Top plate of a drone's centre frame. Datum: the frame's centre, y aft.

- Four arms leave at 45° to the axes. Each is held by two clamps under the plate, 31 and 82 mm out, with M3 bolts 19.5 mm either side of the arm.
- One upright web an arm stands in line with a bolt row: two tabs, 8 x 1.9 mm, 46 and 67 mm out. Each web lies on the side of its arm's line that faces x = 0.
- M3 threads are needed on each arm's line 40 mm out, and at (0, ±72) for a battery tray.
- A post stands at (0, 15) on an M4 screw, with a 3 mm dowel at (0, 6).
- Hull ribs at x = ±78.3, y −2 to 12, lean on the plate's edges.
- A matching plate lies 34 mm below. Each arm brings 25.8 N m of bending in flight, and 73 N m in a hard landing on its leg.
- Salt air. 40 a year.

The two plates work as the flanges of a shallow beam. With 35.5 mm between their middles, 25.8 N m puts 727 N into each along an arm. That is a load in the sheet's own plane, so a flat plate does it.

I laser-cut it from 1.52 mm 7075-T6 and anodise it against salt. It is 156 mm wide, which leaves 0.3 mm to each rib. An 18 mm wide window on each arm's line and a triangular one between each two arms take out weight. Beside the window and a web's slot about 20 mm of width remains between the bolt rows: 727 / (20 x 1.52) = 24 MPa, and 68 MPa in the hard landing, far below what this alloy bears.

The sheet would hold only three turns of an M3 thread, so the six threads are clinch nuts in 4.29 mm holes. The nuts must be of hardened stainless steel, as common ones are too soft to clinch into 7075-T6. The usual M3 clinch nut asks for a hole of 4.25 to 4.33 mm, so a 4.2 mm hole would be 0.05 mm too small; 4.29 mm is the middle of that range, and leaves 0.04 mm either way for the laser and the anodising. The web slots are 8.2 x 2.3 mm, for 0.2 mm of play on each face. The dowel's hole is 3.2 mm and the post's 4.5 mm.

The model, in CadQuery:

```python
"""Upper plate. z = 0 is its underside, 17 mm above the frame's centre."""

import math
import cadquery as cq

ARMS = [(-45, 284, 1, 1, 1), (-135, 284, -1, -1, -1), (135, 311, -1, 1, 1), (45, 311, 1, -1, -1)]
ROOT_PIN = 40
SHEET = 1.52
THICK_SHEET = 1.9
M3_CLEAR = 3.4
M4_CLEAR = 4.5
CLINCH_HOLE = 4.29  # the M3 clinch nut takes 4.25 to 4.33
KNOB_Y = 15
POST_DOWEL = (3, 6)
POST_DOWEL_R = 9
CLAMP_PITCH = 39
ROOT_CLAMPS = (31, 82)
WEB_PLAY, WEB_TAB, WEB_TAB_PITCH = 0.2, 8, 21
UPPER_PLATE = [(50, -79), (78, -50), (78, 50), (50, 79)]
TRAY_SCREWS = [(0, -72), (0, 72)]


def polar(radius, angle):
    return radius * math.cos(math.radians(angle)), radius * math.sin(math.radians(angle))


def mirrored(half):
    """A closed outline from its +x half."""
    return [*half, *((-p[0], *p[1:]) for p in reversed(half))]


ROOT_BOLTS = [(along, side * CLAMP_PITCH / 2) for along in ROOT_CLAMPS for side in (1, -1)]  # along an arm
ROOT_PINS = [polar(ROOT_PIN, arm[0]) for arm in ARMS]


def centre_plate(half, bolt_hole):
    """A centre plate with the clamps' bolt holes, the webs' slots, and a window between each two arms."""
    plate = cq.Workplane("XY").polyline(mirrored(half)).close().extrude(SHEET).edges("|Z").fillet(5)

    for arm in ARMS:
        root = cq.Workplane("XY").transformed(rotate=(0, 0, arm[0]))
        bolts = root.pushPoints(ROOT_BOLTS).circle(bolt_hole / 2).extrude(SHEET)
        slots = (
            root.center(sum(ROOT_CLAMPS) / 2, -arm[3] * CLAMP_PITCH / 2)
            .rarray(WEB_TAB_PITCH, 1, 2, 1)
            .rect(WEB_TAB + WEB_PLAY, THICK_SHEET + 2 * WEB_PLAY)
            .extrude(SHEET)
        )
        plate = plate.cut(bolts).cut(slots)

    side_window = (
        cq.Workplane("XY")
        .polyline([(40, 0), (65, -25), (65, 25)])
        .close()
        .extrude(SHEET)
        .edges("|Z").edges("<X").fillet(5)
        .edges("|Z").edges(">X").fillet(4)
    )
    arm_window = (
        cq.Workplane("XY")
        .box(26, 18, SHEET, centered=(True, True, False))
        .edges("|Z").fillet(6)
        .translate(((ROOT_PIN + ROOT_CLAMPS[1]) / 2, 0, 0))
    )
    for angle in (0, 90, 180, 270):
        plate = plate.cut(side_window.rotate((0, 0, 0), (0, 0, 1), angle))
        plate = plate.cut(arm_window.rotate((0, 0, 0), (0, 0, 1), angle + 45))
    return plate


result = (
    centre_plate(UPPER_PLATE, M3_CLEAR)
    .faces(">Z").workplane(origin=(0, 0, 0))
    .pushPoints(TRAY_SCREWS + ROOT_PINS)
    .hole(CLINCH_HOLE)
    .faces(">Z").workplane(origin=(0, 0, 0))
    .pushPoints([(0, KNOB_Y)])
    .hole(M4_CLEAR)
    .faces(">Z").workplane(origin=(0, 0, 0))
    .pushPoints([(0, KNOB_Y - POST_DOWEL_R)])
    .hole(POST_DOWEL[0] + 0.2)
)
```
